A vibration-sensitive circuit board floats on rubber grommets between a 2 mm frame plate and a plastic housing, and this part lets the fixing screw tighten without crushing the rubber. Measured up from the plate's top, the housing's brass insert has its face at 6 mm, and the housing presses on the grommet at 5.6 mm. The grommet has a 2.8 mm bore, 4.6 mm flanges and a free length of 4 mm, and should be squeezed by 0.4 mm. The plate has a 2.9 mm hole. An M2 screw comes up from below, tightened to 0.1 N m, which is about 250 N. The craft takes four, so 1,200 are made a year.

The screw load must run through metal from plate to insert, so this is one turned aluminium piece, 7 mm long.

A 4.4 mm collar, 2 mm high, stands on the plate and carries the grommet. That leaves 3.6 mm for 4 mm of rubber, which sets the squeeze whatever the screw torque. Above it a 2.8 mm sleeve fills the grommet's bore and ends at 6 mm against the insert. Below, a spigot of the same diameter goes 1 mm into the plate and locates the stack.

The bore is 2.1 mm for the M2 screw, leaving a 0.35 mm wall. The weakest place is the chamfered end, 2.6 mm outside: 250 N on 1.85 mm² is 135 MPa, about half the yield of 6061-T6.

The model, in CadQuery:

```python
"""Spacer. Its spigot stands in the plate, and its sleeve runs through the grommet up to the pod's insert."""

import cadquery as cq

LEAD_IN = 0.15
SPACER_D, SPACER_H = 4.4, 2
SLEEVE_D, SLEEVE_BORE, SPIGOT_H, SLEEVE_EDGE = 2.8, 2.1, 1, 0.1
GROMMET_LOW = 2
GROMMET_HIGH = 0.6
BOARD_T = 1
BOARD_Z = SPACER_H + GROMMET_LOW
BOARD_TOP = BOARD_Z + BOARD_T
PILOT_H = 0.4                   # the sleeves stand so far in the pod's pads
PAD_Z = BOARD_TOP + GROMMET_HIGH
POD_Z = PAD_Z + PILOT_H


sleeve = (
    cq.Workplane("XY")
    .workplane(offset=-SPIGOT_H)
    .circle(SLEEVE_D / 2)
    .extrude(SPIGOT_H + POD_Z)
    .edges("%CIRCLE")
    .chamfer(SLEEVE_EDGE)
)

spacer = (
    cq.Workplane("XY")
    .circle(SPACER_D / 2)
    .extrude(SPACER_H)
    .edges("%CIRCLE")
    .chamfer(LEAD_IN)
    .union(sleeve)
    .faces(">Z")
    .workplane()
    .hole(SLEEVE_BORE)
)

result = spacer
```
